A suspension arm of a 180 kg delivery robot rocks by about 2.5 degrees on this pin, which carries a quarter of the weight, some 440 N, and shocks of perhaps twice that. Measured from the arm's middle, the arm is 19 mm thick with a bore of 11.92 mm. To each side a fork leg holds a dry PTFE-lined bush, 12.04 mm in bore, from 9.7 to 18.7 mm; the fork is 60 mm wide over all. The pin must turn in the bushes and not in the arm, stay in place without attention, and go in from one side after arm and fork are together. Grease isn't allowed in the clean rooms where it runs. Yearly need: 800.

Dry bushes last only on a hard, smooth pin, so I start from hardened shafting, face it to length and grind it centreless to 11.96 mm. That single diameter does both jobs. It is 0.08 mm loose in the bushes and 0.04 mm tight in the arm, so the press fit holds the pin and no circlip, groove or cross hole is needed.

At 60 mm the pin ends flush with the fork, and the bushes run well inside its ends. Each end tapers over 2 mm at 15 degrees, down to about 10.9 mm, so it enters the bushes without scraping their lining and starts straight in the arm. Both ends are alike, so it can't be fitted the wrong way round.

The load is light for the size: 220 N on 12 x 9 mm of bush is 2 MPa.

CAD program (CadQuery, mm):

```python
"""Pivot pin. Ground from hardened shafting. It is pressed through its arm until it lies flush with the pillar, and turns in the pillar's bushes."""

import math
import cadquery as cq

PILLAR_SIZE = (30, 60)
PIN_D = 12
PIN_PLAY = 0.04
PIN_LEAD = (2, 15)
JOURNAL_D, PIVOT_PIN_L = PIN_D - PIN_PLAY, PILLAR_SIZE[1]


def turned(*profile):
    """A round piece from half its section, as radius and height."""
    return cq.Workplane("XZ").polyline(profile).close().revolve(360, (0, 0), (0, 1))


r, (lead, angle) = JOURNAL_D / 2, PIN_LEAD
tip, end = r - lead * math.tan(math.radians(angle)), PIVOT_PIN_L / 2

result = turned((0, -end), (tip, -end), (r, lead - end), (r, end - lead), (tip, end), (0, end))
```
